Design the surface that rolls a small unmanned aircraft, hinged in the rear of its right wing.

Datum: the hinge line at the surface's inner end; y outboard, x aft.

- The wing's opening runs from y = -0.7 to 242.7. Its cove has a radius of 8.5 mm inboard and 8.9 outboard about the hinge line.
- The trailing edge lies 61 mm aft at the inner end and 68 at the outer. The surface continues the wing's profile.
- Hinge: a 1.2 mm steel wire in brass bushes of 2.2 mm diameter, 3 long. The wing holds the wire beyond both ends of the opening, and has one fixed bearing lug between them, 3 mm wide, at y = 101. The lug is 4.2 mm in diameter, on a web 3.2 mm thick that reaches back from the cove.
- A 1.5 mm control horn stands at y = 115. Its tang lies 3 to 16 mm aft of the hinge and ends 3 mm below it.
- Travel ±15°. Air load 0.10 N m at 28 m/s; the servo can stall at 0.46 N m.
- 20 a year, used outdoors in dry weather.

Solid plastic would only add weight behind the hinge, so this is a closed hollow shell of sintered PA12, with a 0.72 mm skin and two inner ribs.

Its nose is round about the hinge, 8.0 to 8.4 mm in radius, which keeps the gap to the cove at 0.5 mm through the whole travel.

Three bushes carry it: one at each end, and one just outboard of the wing's lug, close to the horn where the servo pushes. Their seats are 2.4 mm wide, so the bushes can be lined up on a wire while the glue sets. Elsewhere the wire passes through 1.5 mm holes and doesn't touch the print. A 3.8 mm notch clears the lug, flared for 4° more than the travel.

The horn's tang is bonded in a closed slot with 1.2 mm walls, so its torque enters both skins. A hole through ends and ribs lets the powder out.

The model, in build123d:

```python
"""Right aileron. The origin is at the root of the wing's trailing edge, with x aft, y outboard and z up;
the brief's datum lies at (-61, 347, 3.7)."""

import math
from dataclasses import dataclass
from functools import cache
from build123d import *

SKIN = 0.7
WALL = 0.8  # the wing's shrouds over the nose, where they end
BOND = 0.1  # glue line
TRAILING_EDGE = 0.9
HINGE_GAP, END_GAP = 0.5, 0.7


@dataclass(frozen=True)
class Panel:
    """A straight-tapered panel of NACA four-digit section; root and tip are (leading edge, trailing edge, thickness)."""

    span: float
    root: tuple
    tip: tuple
    camber: float = 0

    def row(self, y):
        return [a + (b - a) * y / self.span for a, b in zip(self.root, self.tip)]

    def point(self, y, t):
        """Round the section: t runs from -1 at the trailing edge below, through 0 at the nose, to 1 above."""
        front, rear, thick = self.row(y)
        s = t * t
        half = 5 * thick * (0.2969 * abs(t) - 0.126 * s - 0.3516 * s**2 + 0.2843 * s**3 - 0.1036 * s**4) + TRAILING_EDGE / 2 * s
        return Vector(front + (rear - front) * s, y, 4 * self.camber * (rear - front) * s * (1 - s) + math.copysign(half, t))

    def skin(self, x, y, side):
        front, rear, _ = self.row(y)
        return self.point(y, side * math.sqrt((x - front) / (rear - front))).Z

    def mid(self, x, y):
        return Vector(x, y, (self.skin(x, y, 1) + self.skin(x, y, -1)) / 2)

    def solid_edge(self, y, wall):
        """How far ahead of the trailing edge the room inside ends."""
        front, rear, thick = self.row(y)
        return (2 * wall + 1.2 - TRAILING_EDGE) * (rear - front) / (2.3 * thick) if wall else 0

    def section(self, y, wall=0):
        front, rear, _ = self.row(y)
        last = math.sqrt(1 - self.solid_edge(y, wall) / (rear - front))
        points = []
        for k in range(-14, 15):
            t = last * k / 14
            along = (self.point(y, t + 1e-4) - self.point(y, t - 1e-4)).normalized()
            points.append(self.point(y, t) + Vector(along.Z, 0, -along.X) * wall)
        return closed(points)

    def form(self, y0, y1, wall=0):
        return Solid.make_loft([self.section(y0, wall), self.section(y1, wall)], ruled=True)


@dataclass(frozen=True)
class Surface:
    """A hinged surface with a round nose, between two (x, y) points of its hinge line."""

    panel: Panel
    inner: tuple
    outer: tuple
    low_shroud: float = 0  # the lower shroud is cut back to this share of the nose's radius, for a long travel down

    def hinge(self, y):
        a, b = self.panel.mid(*self.inner), self.panel.mid(*self.outer)
        return a + (b - a) * ((y - a.Y) / (b.Y - a.Y))

    def radius(self, y):
        a, b = (self.panel.skin(*end, 1) - self.panel.mid(*end).Z for end in (self.inner, self.outer))
        return a + (b - a) * (y - self.inner[1]) / (self.outer[1] - self.inner[1])

    def frame(self, y):
        """On the hinge line, with y along it."""
        along = (self.hinge(y + 1) - self.hinge(y)).normalized()
        aft = along.cross(Vector(0, 0, 1)).normalized()
        return Location(Plane(self.hinge(y), x_dir=aft, z_dir=aft.cross(along)))

    def section(self, y, wall):
        centre, r = self.hinge(y), self.radius(y) - wall
        rear = self.panel.row(y)[1] - self.panel.solid_edge(y, wall)
        xs = [centre.X + (rear - centre.X) * k / 2 for k in (1, 2)]
        top, low = ([centre + (0, 0, side * r), *(Vector(x, y, self.panel.skin(x, y, side) - side * wall) for x in xs)] for side in (1, -1))
        return Wire([Edge.make_three_point_arc(low[0], centre - (r, 0, 0), top[0]), curve(top), Edge.make_line(top[-1], low[-1]), curve(low[::-1])])

    def form(self, y0, y1, wall=0):
        return Solid.make_loft([self.section(y0, wall), self.section(y1, wall)], ruled=True)

    def cove(self, y, grow):
        centre, r = self.hinge(y), self.radius(y) + HINGE_GAP
        lip = math.sqrt(2 * r * (WALL + HINGE_GAP)) - 0.09 * r  # the shroud ends where it is one wall thick
        top, low = (centre + (-d, 0, side * math.sqrt((r + grow) ** 2 - d * d)) for side, d in ((1, lip + grow), (-1, max(lip, self.low_shroud * r) + grow)))
        corners = [top, Vector(top.X, y, 40), Vector(40, y, 40), Vector(40, y, -40), Vector(low.X, y, -40), low]
        return Wire([Edge.make_three_point_arc(low, centre - (r + grow, 0, 0), top), *(Edge.make_line(a, b) for a, b in zip(corners, corners[1:]))])

    def bay(self, grow=0):
        """What the fixed panel gives up to the surface."""
        return Solid.make_loft([self.cove(self.inner[1] - END_GAP - grow, grow), self.cove(self.outer[1] + END_GAP + grow, grow)], ruled=True)


WING_PANEL = Panel(586, (-312, 0, 37.5), (-203, 0, 24.5), camber=0.02)
TAIL_PANEL = Panel(294, (-216, 0, 19.5), (-150, -10, 17))
FLAP = Surface(WING_PANEL, (-95, 49), (-98, 321), low_shroud=0.72)
AILERON = Surface(WING_PANEL, (-61, 347), (-68, 589))
ELEVATOR = Surface(TAIL_PANEL, (-41, 20), (-44.5, 277))
WIRE_HOLE = 1.5
BUSH_D, BUSH_LENGTH = 2.2, 3  # the bushes are bonded with a wire through them, which sets them in line
MINI, THIN = (33, 15, 28), (27, 10, 27)  # servo cases: length, thickness, height along the output
ARM_Y = 3.7
PUSHROD = 38
DOOR = 0.8
HORN_THICK = 1.5


@dataclass(frozen=True)
class Linkage:
    """A servo flat under a door, with arm, pushrod and horn below the skin; all axes lie along the hinge line."""

    surface: Surface
    y: float
    servo: tuple
    arm: float
    horn: float
    travel: tuple
    arm_rest: float = 0
    horn_rest: float = 0

    @property
    def hinge(self):
        return self.surface.frame(self.y)

    def horn_pin(self, down=0):
        angle = math.radians(self.horn_rest - down)
        return Vector(self.horn * math.sin(angle), 0, -self.horn * math.cos(angle))

    def floor(self, x):
        """The lower skin ahead of the hinge line, in the hinge's frame."""
        at = (self.hinge * Pos(x, 0, 0)).position
        return self.surface.panel.skin(at.X, at.Y, -1) - at.Z

    @property
    def axis(self):
        return Vector(-PUSHROD, 0, self.floor(-PUSHROD) + DOOR + 0.7 + self.servo[1] / 2)

    @property
    def case(self):
        slope = math.degrees(math.atan((self.floor(-PUSHROD + 10) - self.floor(-PUSHROD - 30)) / 40))
        return self.hinge * Pos(self.output) * Rot(0, -slope, 0) * Pos(0, -ARM_Y, 0)

    @property
    def plug(self):
        """The mouth of the servo's socket, in the door's opening beside the servo; its z points aft."""
        _, thick, height = self.servo
        return self.case * Location(Plane((-3, -height - 12.5, 3.5 - thick / 2), x_dir=(0, 1, 0), z_dir=(1, 0, 0)))

    @property
    def arm_pin(self):
        z = self.axis.Z - self.arm * math.cos(math.radians(self.arm_rest))
        return Vector(self.horn_pin().X - math.sqrt(PUSHROD**2 - (z - self.horn_pin().Z) ** 2), 0, z)

    @property
    def output(self):
        return Vector(self.arm_pin.X - self.arm * math.sin(math.radians(self.arm_rest)), 0, self.axis.Z)

    @property
    def rod(self):
        along = self.horn_pin() - self.arm_pin
        return self.hinge * Location(Plane(self.arm_pin, x_dir=along, z_dir=along.cross(Vector(0, 1, 0))))

    def servo_angle(self, down):
        reach = self.horn_pin(down) - self.output
        inside = math.acos((self.arm**2 + reach.length**2 - PUSHROD**2) / (2 * self.arm * reach.length))
        return self.arm_rest - math.degrees(math.atan2(reach.X, -reach.Z) - inside)


LINKAGES = {
    "flap": Linkage(FLAP, 190, MINI, 15, 21, (0, 40), arm_rest=28, horn_rest=20),
    "aileron": Linkage(AILERON, 462, THIN, 13, 17, (-15, 15)),
    "elevator": Linkage(ELEVATOR, 163, THIN, 13, 13.5, (-20, 20)),
}
LUG_OFFSET = 14  # the middle hinge lies this far inboard of the horn


def curve(points, tangents=None):
    return Edge.make_spline(points, tangents, parameters=list(range(len(points))), scale=False)


def closed(points, tangents=None):
    return Wire([curve(points, tangents), Edge.make_line(points[-1], points[0])])


def block(x0, x1, y0, y1, z0, z1):
    return Solid.make_box(x1 - x0, y1 - y0, z1 - z0, Plane((x0, y0, z0)))


def steps(a, b, count):
    return [a + (b - a) * k / (count - 1) for k in range(count)]


HERE = Location()
OVER = Rot(180, 0, 0)  # turned end for end
ALONG_Y = Rot(-90, 0, 0)
CUT = Mode.SUBTRACT


def pin(place, d, z0, z1):
    return Solid.make_cylinder(d / 2, z1 - z0, Plane(place * Pos(0, 0, z0)))


def prism(outline, way):
    return Solid.extrude(Face(outline if isinstance(outline, Wire) else Wire.make_polygon(outline)), way)


def bush_seat(place):
    return pin(place, BUSH_D + 2 * BOND, -1, BUSH_LENGTH)


def end_bush(surface, y):
    """Just under an end of the surface, with z inward."""
    return surface.frame(y) * ALONG_Y * (HERE if y == surface.inner[1] else OVER) * Pos(0, 0, 0.2)


def hinge_bushes(link):
    """Three in the surface, at its ends and beside its horn, and one in the fixed panel's lug."""
    surface = link.surface
    middle = surface.frame(link.y - LUG_OFFSET) * ALONG_Y
    return [end_bush(surface, surface.inner[1]), end_bush(surface, surface.outer[1]), middle * Pos(0, 0, 2), middle * Pos(0, 0, -BUSH_LENGTH / 2)]


def hollow_surface(surface, ribs, solids):
    """A closed shell with ribs, bosses for the hinge wire at both ends, and holes that let the powder out."""
    y0, y1 = surface.inner[1], surface.outer[1]
    vents = [(surface.hinge(y) + (0.3 * (surface.panel.row(y)[1] - surface.hinge(y).X), 0, -0.2 * surface.hinge(y).Z)) for y in (y0, y1)]
    vent = pin(Location(Plane(vents[0], z_dir=vents[1] - vents[0])), max(4.2, 0.7 * surface.radius(y1)), -3, y1 - y0 + 3 if ribs else 3)
    with BuildPart() as room:
        add(surface.form(y0 + SKIN, y1 - SKIN, SKIN + 0.02))
        add([block(-200, 40, y, y + SKIN, -30, 30) for y in steps(y0, y1, ribs + 2)[1:-1]] + [*(pin(surface.frame(y) * ALONG_Y, 4.4, -4, 4) for y in (y0, y1)), *solids], mode=CUT)
    with BuildPart() as shell:
        add(surface.form(y0, y1))
        add(room.part, mode=CUT)
        add([vent, pin(surface.frame(y0) * ALONG_Y, WIRE_HOLE, -20, y1 - y0 + 20)], mode=CUT)
    return shell.part


def horn_place(link):
    return link.hinge * Pos(link.horn_pin()) * Rot(90, 0, 0) * Pos(0, 0, -HORN_THICK / 2)


@cache
def linked_surface(name):
    """With a notch for the middle hinge and a slot for the horn."""
    link = LINKAGES[name]
    middle, r = link.surface.frame(link.y - LUG_OFFSET), link.surface.radius(link.y)
    up, down = (math.radians(angle + 4) for angle in (-link.travel[0], link.travel[1]))
    jaws = [Vector(2.5 * math.sin(a), -1.9, side * 2.5 * math.cos(a)) for a, side in ((up, 1), (down, -1))]
    mouth = [jaws[0], jaws[0] + Vector(-math.cos(up), 0, math.sin(up)) * 2 * r, jaws[1] + Vector(-math.cos(down), 0, -math.sin(down)) * 2 * r, jaws[1]]
    slot = horn_place(link) * block(3 - BOND, 16 + BOND, 0, 14 + BOND, -BOND, HORN_THICK + BOND)
    with BuildPart() as surface:
        add(hollow_surface(link.surface, 2, [middle * block(-20, 4, -3, 6, -20, 20), horn_place(link) * block(1.5, 17.5, 0, 40, -1.3, HORN_THICK + 1.3)]))
        add([middle * prism(mouth, (0, 3.8, 0)), pin(middle * ALONG_Y, 5.02, -1.9, 1.9), slot, *(bush_seat(place) for place in hinge_bushes(link)[:3])], mode=CUT)
    return surface.part


result = linked_surface('aileron')
```
